In a hand-held pipette, a 6 mm steel tube with two flats, 5.2 mm apart and facing left and right, must slide 0.5 mm up and down from its middle position without turning; this part holds it against a twist of about 20 N·mm. It lies in a 1.5 mm gap between a plastic dial, which turns against its underside under a few newtons of thrust, and a brass nut above. Taking the tube's axis as datum, the housing offers a fixed upright rib, 1.7 to 1.9 mm thick, that starts 9 mm behind the axis and runs back to the wall. There is room for 6.9 mm in front of the axis and 18 mm behind it. The pipette is used dry at 15 to 40 °C, and 5,000 are needed a year.

The part has to join a flatted tube to a rib and fill a 1.5 mm gap, so a flat plate 1.5 mm thick does it all. I blank it from 304 stainless sheet in a compound die, which cuts hole and outline together and keeps them true to each other. Tumbling takes off the burrs, since a plastic dial turns on the face.

The hole is 5.3 × 6.15 mm: 0.1 mm over the flats, so the tube slides with little rotary play. The tail reaches 13 mm back and ends in a 2 mm slot, 4.5 mm deep, astride the rib. It stops 0.5 mm short of the rib's edge, so the rib never pushes the plate off the axis. At about 11 mm from the axis, 20 N·mm is only 1.8 N on the rib. The plate is 11 mm wide, which leaves 2.85 mm beside the hole. The front corners have 4 mm radii and stay within 6.2 mm of the axis.

The part in OpenSCAD (millimetres):

```openscad
// Key plate. Keeps the frame tube from turning, and is the thrust face for the dial under it

$fn = 96;

TUBE_D = 6;
TUBE_FLATS = 5.2;
KEY_W = 11;
KEY_T = 1.5;
KEY_TAIL = 13;
KEY_SLOT = 2;
KEY_HOLE = [TUBE_FLATS + 0.1, TUBE_D + 0.15, 1];  // width, length, corner radius
eps = 0.01;

// Corners [x, y, radius] of the key plate, whose forked tail straddles a rib of the body.
half = [
    [KEY_W / 2, -KEY_W / 2, 4],
    [KEY_W / 2, KEY_TAIL, 1],
    [KEY_SLOT / 2, KEY_TAIL, 1],
    [KEY_SLOT / 2, KEY_TAIL - 4.5, 0.6]
];
key_outline = concat(half, [for (i = [len(half) - 1 : -1 : 0]) [-half[i][0], half[i][1], half[i][2]]]);

function xy(corner) = [corner[0], corner[1]];
function unit(v) = v / norm(v);

// Polygon with right-angled corners [x, y, radius], each rounded by its own radius
module rounded_polygon(corners) {
    n = len(corners);
    steps = $fn / 4;
    polygon([
        for (i = [0 : n - 1])
            let (
                p = xy(corners[i]),
                r = corners[i][2],
                u = unit(xy(corners[(i + n - 1) % n]) - p),
                v = unit(xy(corners[(i + 1) % n]) - p)
            )
            for (k = [0 : steps])
                let (a = 90 * k / steps)
                p + r * (1 - sin(a)) * u + r * (1 - cos(a)) * v
    ]);
}

module rounded_rectangle(width, length, radius) {
    offset(r = radius)
        square([width - 2 * radius, length - 2 * radius], center = true);
}

difference() {
    linear_extrude(KEY_T)
        rounded_polygon(key_outline);
    translate([0, 0, -eps])
        linear_extrude(KEY_T + 2 * eps)
            rounded_rectangle(KEY_HOLE[0], KEY_HOLE[1], KEY_HOLE[2]);
}
```
